This flat conductor joins two rows of four battery cells, carrying 40 A from row to row at no more than 1.5 A/mm² and small balancing currents along each row, in a dry, closed pack; 200,000 are needed a year, at 16 g or less each with the nickel cups and sense strip welded on, which weigh about 2 g together. Measured from the middle of the eight cells, with x along the rows, it takes eight nickel cups on a 22.5 mm grid, four by two, each 7.6 x 8.6 mm at the root with a 0.25 mm root radius, under a 10.6 x 14 mm flange (long side in y) that is laser welded along its two short edges and needs 1.5 mm of lap there. It must clear 10 mm square posts at x = 0 and ±22.5 on the centre line, and 10 mm long edge posts at the same x with inner faces at y = ±17.5, and must carry a 4.8 mm wide sense strip centred on y = 11.25 between x = 40.5 and 43.2.

The posts leave room for a ladder: two rails and four rungs, all 11.5 mm wide, with 11 mm windows that clear each post by 0.5 mm a side.

Half-hard ETP copper at 0.8 mm gives the rungs 4 x 11.5 x 0.8 = 36.8 mm², or 1.09 A/mm², at about 14 g. With 2 g of cups and strip that makes 16 g, right at the limit with nothing to spare: copper rolled 0.03 mm over its nominal thickness, which is within ordinary tolerance, adds 0.5 g and breaks it. The plate must therefore go to 0.7 mm, which gives 4 x 11.5 x 0.7 = 32.2 mm², or 1.24 A/mm², and about 12.3 g, 14.3 g with cups and strip. At 1.0 mm the copper alone would weigh 17.5 g, over the limit.

The openings are 8.2 x 9.2 mm, 0.3 mm a side larger than the cup, so its root radius clears the edge and the flange lies flat. The rungs run 2.2 mm past the rails; without that the outer weld edge would lap only 1.15 mm, and with it the lap is 2.4 mm. One rail runs on 3.7 mm as an ear for the sense strip.

At this volume the plate is pierced and blanked in a progressive die, then tumbled. Corners are rounded, and the narrowest web is 1.65 mm, two thicknesses.

The model, in build123d:

```python
"""Plate."""

from build123d import *

PITCH = 22.5
COLUMNS, ROWS = 4, 2
COPPER = 0.8
WEB = 11.5  # width of rails and rungs
LOBE = 2.2  # the rungs' ends stand out beyond the rails
EAR = 3.7  # the far rail runs on to carry the sense tab
CORNER_R, INSIDE_R = 1.2, 0.4
OPENING_X, OPENING_Y, OPENING_R = 8.2, 9.2, 0.6  # clears the cup's root radius, so that the flange lies flat
NICK_R, NICK_DEPTH, NICK_PITCH = 0.6, 0.3, 1.8  # a pair of nicks in the middle of each long edge
PLATE_X = (COLUMNS - 1) * PITCH + WEB
RAILS_Y = (ROWS - 1) * PITCH + WEB
PLATE_Y = RAILS_Y + 2 * LOBE
EAR_X, EAR_Y = PLATE_X / 2 + EAR, (RAILS_Y - WEB) / 2  # the middle of the ear's end
CELLS = GridLocations(PITCH, PITCH, COLUMNS, ROWS).locations

with BuildPart() as plate:
    with BuildSketch() as ladder:
        # Rails, rungs and ear; the windows and notches between them clear the cell holder's posts
        with GridLocations(0, PITCH, 1, ROWS):
            Rectangle(PLATE_X, WEB)
        with GridLocations(PITCH, 0, COLUMNS, 1):
            Rectangle(WEB, PLATE_Y)
        with Locations((EAR_X, EAR_Y)):
            Rectangle(EAR, WEB, align=(Align.MAX, Align.CENTER))
        by_x, by_y = ladder.vertices().group_by(Axis.X), ladder.vertices().group_by(Axis.Y)
        outside = by_y[0] + by_y[-1] + by_x[-1]
        inside = ladder.vertices() - outside
        fillet(outside, CORNER_R)
        fillet(inside, INSIDE_R)
    extrude(amount=COPPER)
    # Openings for the cups
    with BuildSketch():
        with Locations(CELLS):
            RectangleRounded(OPENING_X, OPENING_Y, OPENING_R)
    extrude(amount=COPPER, mode=Mode.SUBTRACT)
    # Nicks
    with BuildSketch():
        with GridLocations(NICK_PITCH, RAILS_Y + 2 * (NICK_R - NICK_DEPTH), 2, 2):
            Circle(NICK_R)
    extrude(amount=COPPER, mode=Mode.SUBTRACT)

result = plate.part
```
